This part holds a drone's motor and controller on a 32 mm arm tube; the datum is where tube and motor axes cross, z along the motor, x outboard. The tube ends at x = -110 and rises 5° inboard, held from below by a cap with M4 screws at x = -176 and -122, y = ±23; the motor seats at z = 36 with a 34 mm spigot and four M4 on a 49 mm circle; the 124 x 57 mm controller, its corners notched 7.5 mm to clear the lid's screws, lies at z = 38 on M3 screws at (-187, 0) and (-111, ±24), cooled through a 15 x 34 mm pad at x = -121 under a sealed lid (M3 at x = -191 and -70, y = ±26.5), with a lamp board (M3 at x = 34, y = ±7, z = 20) and a cover (M3 at x = 0, y = ±49) beneath. Supply and signal leads come up from the tube's end, and the phase leads from the motor at x = -46, z = 43; glued rubber seals close both ways into the tray round the leads. Thrust is 132 N upward, rain and pesticide get in round the motor, and 60,000 are needed yearly.

So many faces and bosses at this volume call for one die casting, in aluminium so that it also cools the controller. A round dish for the motor and a 64 mm wide controller tray share a 2 mm deck, and the upper half of the tube clamp is cast beneath.

The weak place is the neck between motor and clamp, where thrust bends the deck with 132 N x 65 mm = 8.6 N m. The clamp's 3 mm cheeks therefore run on as two ribs, 20 mm deep at the clamp and 9 mm under the motor's foot. On their own they hold the stress to roughly 25 to 35 MPa.

Four 18 mm openings in the dish drain rain and let cooling air in. On their own they don't empty it: with the tube level the dish leans 5° inboard, and the openings end 26 mm short of its low edge, so 26 mm x tan 5° = 2.3 mm of rain and pesticide would stand there, above the 2 mm sill of the phase leads' way into the tray. An 8 mm drain therefore goes through the deck at x = -56, y = 0, between the ribs. It ends 1.2 mm short of the low edge, so only 1.2 mm x tan 5° = 0.1 mm stays. A 20 x 30 mm window passes the leads up into the tray, and a low raised pad meets the thermal pad. Walls have 1 to 3° of draft. After casting, only the screw holes are drilled and tapped.

The part in CadQuery (millimetres):

```python
"""Motor mount. Motor dish, controller tray and the upper half of the tube clamp."""

import math
import cadquery as cq

UP = (0, 0, 1)
DOWN = (0, 0, -1)
SIDES = (1, -1)
PITCH = {3: 0.5, 4: 0.7, 5: 0.8, 6: 1.0}
DRAFT = 1.5


def sin(degrees):
    return math.sin(math.radians(degrees))


def cos(degrees):
    return math.cos(math.radians(degrees))


def tan(degrees):
    return math.tan(math.radians(degrees))


ROTOR_LEAN = 5
TUBE_D = 32
POD_R, DECK_Z, DECK_TOP, RIM_Z, MOUNT_WALL = 64, 34, 36, 48, 1.8
TRAY_X, TRAY_END, TRAY_W = -197, -66, 64
WINDOW_X, WINDOW_W = (-92, -72), 30  # leads pass up to the controller
SADDLE_XS, SADDLE_END = (-188, -149, -114), -65
CHEEK_Y, CHEEK_THICK = TUBE_D / 2 + 1.4, 3
DISH_RIB_X, DISH_RIB_Y, DISH_RIB_DEEP, NECK_DEEP = (-22, 46), 24, 9, 20  # the clamp's cheeks run on as ribs under the motor's foot
CLAMP_SCREWS = [(x, s * 23) for x in (-176, -122) for s in SIDES]
CLAMP_X = (-191, -64)
CLAMP_GAP = 0.5
LID_SCREWS = [(x, s * 26.5) for x in (-191, -70) for s in SIDES]
ESC_X = -130
ESC_Z = 38
ESC_HOLES = ((-57, 0), (19, 24), (19, -24))
FET_XS = (5, 13)
PAD_SIZE = (15, 34)
PAD_THICK = 1.2
PAD_X = ESC_X + sum(FET_XS) / 2
PAD_Z = ESC_Z - PAD_THICK
COVER_SCREWS = [(0, s * 49) for s in SIDES]
LAMP_X, LAMP_SCREW_Z, LAMP_SIZE, LAMP_HOLES = 34, 20, (42, 26), ((-15, 7), (-15, -7))
BASE_PILOT = 34
BASE_BOLTS = 49


def pad(x0, x1, width, z0, z1, radius=0, draft=0, y=0):
    """An oblong of the given size at z0 that narrows by its draft toward z1."""
    less = abs(z1 - z0) * tan(draft)
    foot = cq.Sketch().rect(x1 - x0, width)
    end = cq.Sketch().rect(x1 - x0 - 2 * less, width - 2 * less)
    if radius:
        foot = foot.vertices().fillet(radius).reset()
        end = end.vertices().fillet(radius - less).reset()
    return (
        cq.Workplane("XY", origin=((x0 + x1) / 2, y, z0))
        .placeSketch(foot, end.moved(cq.Location(cq.Vector(0, 0, z1 - z0))))
        .loft(ruled=True)
    )


def web(z0, thick, draft, start, end):
    """An upright rib, of the given thickness at z0, between two points of its free edge."""
    run = cq.Vector(end[0] - start[0], end[1] - start[1], 0)
    rib = cq.Workplane()
    for x, y, z in (start, end):
        edge = thick / 2 - abs(z - z0) * tan(draft)
        section = cq.Plane(origin=(x, y, 0), xDir=cq.Vector(*UP).cross(run), normal=run)
        rib = (
            rib.copyWorkplane(cq.Workplane(section))
            .polyline([(-thick / 2, z0), (thick / 2, z0), (edge, z), (-edge, z)])
            .close()
        )
    return rib.loft(ruled=True)


def rods(places, z0, z1, d, draft):
    """A pattern of like bosses or cored holes, of the given diameter at z0."""
    long = abs(z1 - z0)
    return cq.Workplane().newObject([
        cq.Solid.makeCone(d / 2, d / 2 - long * tan(draft), long, cq.Vector(x, y, z0), cq.Vector(0, 0, z1 - z0))
        for x, y in places
    ])


def drill(at, along, d, depth, thread):  # thread: tapped length
    """A drilled and tapped hole, with the drill's point."""
    r = (d - PITCH[d]) / 2
    profile = [
        (0, -0.3),
        (d / 2, -0.3),
        (d / 2, thread),
        (r, thread),
        (r, depth),
        (0, depth + r / tan(59)),
    ]
    hole = cq.Workplane("XZ").polyline(profile).close().revolve(360, (0, 0), (0, 1))
    return cq.Workplane(obj=hole.val().moved(cq.Plane(origin=at, normal=along).location))


TUBE_WAY = (-cos(ROTOR_LEAN), 0, sin(ROTOR_LEAN))  # inboard along the tube, seen from the pod
BASE_SCREWS = [(BASE_BOLTS / 2 * cos(a), BASE_BOLTS / 2 * sin(a)) for a in range(45, 360, 90)]


def tube_z(x):
    return -x * tan(ROTOR_LEAN)


ESC_SCREWS = [(ESC_X + x, y) for x, y in ESC_HOLES]
MOUNT_BORES = ([((x, y, tube_z(x) + 2 * CLAMP_GAP), UP, 4, 13, 10) for x, y in CLAMP_SCREWS]
               + [((x, y, RIM_Z), DOWN, 3, 10, 8) for x, y in LID_SCREWS]
               + [((x, y, ESC_Z), DOWN, 3, 8.5, 7.2) for x, y in ESC_SCREWS]
               + [((x, y, DECK_Z), UP, 3, 10, 8.5) for x, y in COVER_SCREWS]
               + [((LAMP_X, y, LAMP_SCREW_Z), (-cos(DRAFT), 0, sin(DRAFT)), 3, 8, 6.5) for _, y in LAMP_HOLES])

# clamp: cheeks and saddles, cut off at the split and bored for the tube
mount = pad(CLAMP_X[0], SADDLE_END, CHEEK_THICK, DECK_Z, 0, draft=1.2, y=CHEEK_Y)
mount = mount.union(pad(CLAMP_X[0], SADDLE_END, CHEEK_THICK, DECK_Z, 0, draft=1.2, y=-CHEEK_Y))
for x in SADDLE_XS:
    mount = mount.union(pad(x - 2, x + 2, TUBE_D + 3, DECK_Z, 0, draft=1.2))
mount = mount.union(rods(ESC_SCREWS, DECK_Z, DECK_Z - 7, 7, 3))

x0, x1 = TRAY_X - 5, SADDLE_END + 10
below_split = (
    cq.Workplane("XZ")
    .polyline([(x0, tube_z(x0) + CLAMP_GAP), (x1, tube_z(x1) + CLAMP_GAP), (x1, -50), (x0, -50)])
    .close()
    .extrude(TRAY_W, both=True)
)
tube = cq.Workplane(cq.Plane(origin=(0, 0, 0), normal=TUBE_WAY)).circle(TUBE_D / 2).extrude(-TRAY_X)
mount = mount.cut(below_split).cut(tube)

for x, y in CLAMP_SCREWS:
    mount = mount.union(rods([(x, y)], DECK_Z, tube_z(x) + 2 * CLAMP_GAP, 9.4, 1))
    mount = mount.union(pad(x - 4.5, x + 4.5, 5.6, DECK_Z, tube_z(x) + 1.3, draft=1.2, y=y * 0.87))

# motor dish and controller tray
mount = (
    mount
    .union(rods([(0, 0)], DECK_Z, RIM_Z, 2 * POD_R, 3))
    .union(pad(TRAY_X, -POD_R / 2, TRAY_W, DECK_Z, RIM_Z, 6, DRAFT))
    .cut(rods([(0, 0)], RIM_Z, DECK_TOP, 2 * (POD_R - MOUNT_WALL - 0.5), 2))
    .cut(pad(TRAY_X + MOUNT_WALL, TRAY_END, TRAY_W - 2 * MOUNT_WALL, RIM_Z, DECK_TOP, 4, 2))
    .cut(pad(TRAY_END - 2, -POD_R + 8, WINDOW_W, RIM_Z, ESC_Z, draft=3))  # way for the phase leads
    .cut(pad(*WINDOW_X, WINDOW_W, DECK_TOP, DECK_Z, 4, 3))
)
for x, y in LID_SCREWS:
    mount = mount.union(pad(x - 5, x + 5, 9, DECK_TOP, RIM_Z, 0.8, DRAFT, y=y))
mount = (
    mount
    .cut(rods([(x + 9, y) for x, y in LID_SCREWS[2:]], RIM_Z, DECK_TOP, 6, 3))
    .union(rods(ESC_SCREWS, DECK_TOP, ESC_Z, 7, 3))
    .union(pad(PAD_X - PAD_SIZE[0] / 2 - 1, PAD_X + PAD_SIZE[0] / 2 + 1, PAD_SIZE[1] + 2, DECK_TOP, PAD_Z, 2, 5))
    .union(rods(COVER_SCREWS, DECK_TOP, DECK_TOP + 4.5, 7, 3))
)

for s in SIDES:  # ribs that carry the thrust from the motor's foot to the clamp
    neck = (SADDLE_END - 1, s * CHEEK_Y, DECK_Z - NECK_DEEP)
    foot = (DISH_RIB_X[0] + 1, s * DISH_RIB_Y, DECK_Z - DISH_RIB_DEEP)
    mount = mount.union(web(DECK_Z, CHEEK_THICK, 1.2, neck, foot))
    mount = mount.union(pad(*DISH_RIB_X, CHEEK_THICK, DECK_Z, DECK_Z - DISH_RIB_DEEP, draft=2, y=s * DISH_RIB_Y))

tab = LAMP_X + (DECK_Z - LAMP_SCREW_Z) * tan(DRAFT)
mount = mount.union(pad(tab - 5.4, tab, LAMP_SIZE[1] - 2, DECK_Z, LAMP_SCREW_Z - 6, draft=DRAFT))

# openings in the dish's floor
drains = [(46 * cos(a), 46 * sin(a)) for a in (55, 125, 235, 305)]  # drains and air inlets
mount = (
    mount
    .cut(rods([(0, 0)], DECK_Z, DECK_TOP, BASE_PILOT + 0.1, -2))
    .cut(rods(BASE_SCREWS, DECK_Z, DECK_TOP, 4.4, -3))
    .cut(rods(drains, DECK_Z, DECK_TOP, 18, -3))
    .cut(rods([(-56, 0)], DECK_Z, DECK_TOP, 8, -3))  # drain at the dish's low edge, below the sill of the phase leads' way
)

for bore in MOUNT_BORES:
    mount = mount.cut(drill(*bore))

result = mount
```
